This tube takes the heat out of a centrifuge's steel bowl: R134a boils in it, 380 W at −10 °C, and the vapour returns to the compressor.

Positions are right of and behind the bowl's axis, heights above the bench.
- Bowl: 342 mm outside, straight from 146 to 268 mm high. Heat must cross easily.
- Guard ring: 380 mm inside, with foam between. Its opening for the outgoing line lies from 311° to 334° (anticlockwise from the right) and is open above 244 mm. The deck is at 268 mm. Insulation makes the line 20 mm thick.
- Inlet: a plug at 159.6 / 73.6 mm, 152 mm high. Its 6.3 mm spigot, 8 mm long, points backwards and left, 60° from the left-right line.
- Outlet: the tube ends in the compressor's upright 8 mm socket, 317.4 mm right, 236.3 mm in front and 161.6 mm high.

The compressor shakes on rubber mounts. A drip tray lies under that socket, so the line should come down there. We need 1,500 a year.

One length of copper tube, 8 × 0.8 mm, serves as coil and suction line, so there is no joint inside the foam between them. Copper conducts well, bends cold and takes both solder and brazing. The 6.4 mm bore accepts the inlet plug.

The coil's centre line has a radius of 175 mm, so the tube touches the 342 mm bowl and can be soldered to it. It makes 4.75 turns at 21.8 mm pitch and climbs from 152 to 255.6 mm. That spreads it over most of the straight wall, with no steel between turns more than 11 mm from a tube's centre line. Outside it 11 mm remain to the guard.

The tube leaves on a tangent through the guard's opening, and its 20 mm insulation stays 2 mm under the deck. Then it runs 115 mm forwards, a short way across and 70 mm down. Legs in three directions let it bend whichever way the compressor moves. The last leg falls straight over the drip tray. These bends have a 24 mm radius, three tube diameters.

The part in build123d (millimetres):

```python
"""Evaporator. x points right, y backwards and z up from the bench; the bowl's axis stands at x = 236, y = 272."""

from math import cos, radians, sin
from build123d import *

CUT = Mode.SUBTRACT


def polar(radius, angle):
    return radius * cos(radians(angle)), radius * sin(radians(angle))


CX, CY = 236, 272  # the bowl's axis
BOWL_R = 170
BOWL_T = 1
COIL_D, COIL_WALL, COIL_Z, COIL_START, COIL_TURNS, COIL_PITCH, COIL_LEAD = 8, 0.8, 152, 30, 4.75, 21.8, 16
COIL_R = BOWL_R + BOWL_T + COIL_D / 2
COIL_WAY, COIL_IN = Vector(*polar(1, COIL_START + 90)), Vector(*polar(-1, COIL_START))
COIL_MOUTH = Vector(CX, CY, COIL_Z) - COIL_IN * COIL_R - COIL_WAY * COIL_LEAD
SUCTION = [("BEND", 120, 24), ("FEED", 115), ("TURN", 180), ("BEND", 90, 24), ("FEED", 16), ("TURN", -90), ("BEND", 90, 24)]
SUCTION_OUT, SUCTION_DROP = 150, 70
EVAPORATOR = (COIL_MOUTH, COIL_WAY, COIL_IN, [("FEED", COIL_LEAD), ("BEND", 360 * COIL_TURNS, COIL_R, COIL_PITCH), ("FEED", SUCTION_OUT), ("TURN", 180), *SUCTION, ("FEED", SUCTION_DROP)])


def run(start, heading, toward, moves):
    """The centre line of a bent tube."""
    at, heading, toward, edges = Vector(start), Vector(heading).normalized(), Vector(toward).normalized(), []
    for move, size, *bend in moves:
        if move == "TURN":
            toward = toward.rotate(Axis((0, 0, 0), heading), size)
        elif move == "FEED":
            edges.append(Edge.make_line(at, at + heading * size))
        else:
            radius, pitch = (*bend, 0)[:2]
            frame = Plane(at + toward * radius, -toward, heading.cross(toward))
            edges.append(frame * (Edge.make_helix(pitch, pitch * size / 360, radius) if pitch else Edge.make_circle(radius, start_angle=0, end_angle=size)))
            heading, toward = (v.rotate(Axis((0, 0, 0), frame.z_dir), size) for v in (heading, toward))
        at = edges[-1] @ 1 if edges else at
    return edges


path = EVAPORATOR
d = COIL_D
wall = COIL_WALL

with BuildPart() as tube:
    line = Wire(run(*path))
    with BuildSketch(Plane(path[0], z_dir=path[1])):
        Circle(d / 2)
        if wall:
            Circle(d / 2 - wall, mode=CUT)
    sweep(path=line, transition=Transition.TRANSFORMED)

result = tube.part
```
